Each side of a drone's landing gear has two parallel legs on one skid. A cross member ties the legs so that they share a rough landing.

Requirements, measured from the midpoint between the legs:

- Legs: 6061 tube, 20 mm outside, 1.5 mm wall, axes at x = ±96. The member meets them at right angles, in their plane.
- The joint is welded. The whole side frame then goes through a furnace at 530 °C and a water quench, and is aged and painted.
- No closed space may remain in the furnace.
- A tail-first landing at 3 g bends the member's ends with about 10 N m.
- Used outdoors, in spray.
- 200 pieces a year.

Because it is welded to 6061 legs and heat-treated with them, the rail is 6061 as well. I saw it from 16 x 1.5 mm round tube. That is narrower than the 20 mm leg, so the weld runs round the tube on the leg's wall.

Both ends are coped to the leg's 20 mm. On its axis the rail is 172 mm long, the distance between the legs' faces; over the horns of the copes it measures 180 mm. The copes set its position and leave little gap for the weld to fill.

The tube has a section modulus of 227 mm³, so 10 N m gives 44 MPa, far below the 240 MPa expected after ageing. The legs' walls close both ends, so a 3 mm hole in the middle of the underside lets gas out during welding and water out after the quench.

The model, in build123d:

```python
"""Rail."""

from build123d import *

UP = (Align.CENTER, Align.CENTER, Align.MIN)
LEG_TOP = 96  # the legs' axes stand at x = +-96, along z
LEG_D = 20
RAIL_D = 16
RAIL_WALL = 1.5
VENT_D = 3
RAIL_REACH = 5
ALONG_X = Rot(0, 90, 0)


def rod(d, start, end, mode=Mode.ADD, at=Location()):
    """A cylinder along the z of at, from start to end."""
    with Locations(at * Pos(0, 0, start)):
        Cylinder(d / 2, end - start, align=UP, mode=mode)


def bore(d, start, end, at=Location()):
    rod(d, start, end, Mode.SUBTRACT, at)


with BuildPart() as rail:
    rod(RAIL_D, RAIL_REACH - LEG_TOP, LEG_TOP - RAIL_REACH, at=ALONG_X)
    bore(RAIL_D - 2 * RAIL_WALL, -LEG_TOP, LEG_TOP, ALONG_X)
    for s in (-1, 1):
        bore(LEG_D, -RAIL_D, RAIL_D, Pos(s * LEG_TOP, 0))
    bore(VENT_D, -RAIL_D, 0)

result = rail.part
```
